- Fixes the ball nut of a hand-wound feed screw to a machine's iron base, so that turning the screw moves the saddle above.
- Datum: the screw's axis and the rear face of the nut's flange.
- Ball nut: barrel 40 mm in diameter, 41 mm long behind the flange. The flange is 62 mm in diameter, with six M6 screw holes on a 51 mm circle at 0, 45, 135, 180, 225 and 315° from horizontal.
- Base: a milled seat 80 mm below the axis, in a trough 120 mm wide at the floor. It has four M8 threads, 44 mm each side of the axis, 10 and 35 mm behind the flange face.
- The saddle passes 40 mm above the axis.
- Thrust, either way along the axis: 50 N on a 55 mm crank, 5 mm lead, 90% efficiency, gives 50 x 2π x 55 x 0.9 / 5 = 3.1 kN.
- Way oil; 120 a year.

The thrust acts 80 mm above the seat, so the bracket has to resist tipping as well as hold the nut in line. It is milled from one block of S235, bored for the nut and blackened.

- **Body:** 72 mm wide and 45 mm long, so it surrounds the whole 41 mm barrel. Just above the foot, 3,110 x 62 / (72 x 45² / 6) gives only 8 N/mm².
- **Foot:** 104 mm wide, inside the 120 mm trough, and 18 mm thick. The rows of M8 screws are 25 mm apart along the thrust. Tipping about the foot's edge loads each screw of the farther row with 3,110 x 80 x 35 / (2 x (35² + 10²)) = 3.3 kN.
- **Roots:** 9 mm radii join foot and body. Spotfaces cut into them give the screw heads flat seats.
- **Top:** it ends 30 mm above the axis, 10 mm below the passing saddle.
- **Bore:** a chamfer at its mouth leads the nut in.

The part in CadQuery (millimetres):

```python
"""Y nut bracket."""

import math
import cadquery as cq

CLEAR = {3: 3.4, 4: 4.5, 5: 5.5, 6: 6.6, 8: 9, 10: 11, 12: 13.5, 16: 17.5, 20: 22}  # ISO 273, medium
SINK = {3: 6.5, 4: 8, 5: 10, 6: 11, 8: 15, 10: 18, 12: 20, 16: 26}  # DIN 974 counterbores


def polar(radius, angle):
    return radius * math.cos(math.radians(angle)), radius * math.sin(math.radians(angle))


NUT_D = 40
NUT_SCREWS = [polar(25.5, a) for a in (0, 45, 135, 180, 225, 315)]
BRACKET_L = 45
BRACKET_FOOT = 18
XY_NUT_RISE = 80
SEAT_HALF, SEAT_TOP, SEAT_BEVEL, BRACKET_HALF = 36, 30, 8, 52


def mirrored(half):
    """A whole outline from its right half."""
    return [*half, *[(-x, y) for x, y in reversed(half)]]


rise = XY_NUT_RISE
foot_top = BRACKET_FOOT - rise

# The foot and the nut seat, whose sole lies rise under the screw's axis
bracket = (
    cq.Workplane("XY", origin=(0, 0, -BRACKET_L))
    .polyline(
        mirrored(
            [
                (BRACKET_HALF, -rise),
                (BRACKET_HALF, foot_top),
                (SEAT_HALF, foot_top),
                (SEAT_HALF, SEAT_TOP - SEAT_BEVEL),
                (SEAT_HALF - SEAT_BEVEL, SEAT_TOP),
            ]
        )
    )
    .close()
    .extrude(BRACKET_L)
)
bracket = (
    bracket.edges("|Z")
    .filter(lambda e: abs(abs(e.Center().x) - SEAT_HALF) < 0.01 and abs(e.Center().y - foot_top) < 0.01)
    .fillet(9)
)

# Nut bore with a chamfer in its mouth
bracket = bracket.faces(">Z").workplane(origin=(0, 0, 0)).hole(NUT_D)
bracket = bracket.faces(">Z").edges(cq.selectors.RadiusNthSelector(-1)).chamfer(1)

# Threads for the nut's screws
bracket = bracket.faces(">Z").workplane(origin=(0, 0, 0)).pushPoints(NUT_SCREWS).hole(6, 14)

# Counterbored clearance holes in the foot
bracket = (
    bracket.copyWorkplane(cq.Workplane("ZX", origin=(0, foot_top + 10, 0)))
    .pushPoints([(z, x) for x in (-44, 44) for z in (-10, 10 - BRACKET_L)])
    .cboreHole(CLEAR[8], SINK[8], 10)
)

result = bracket
```
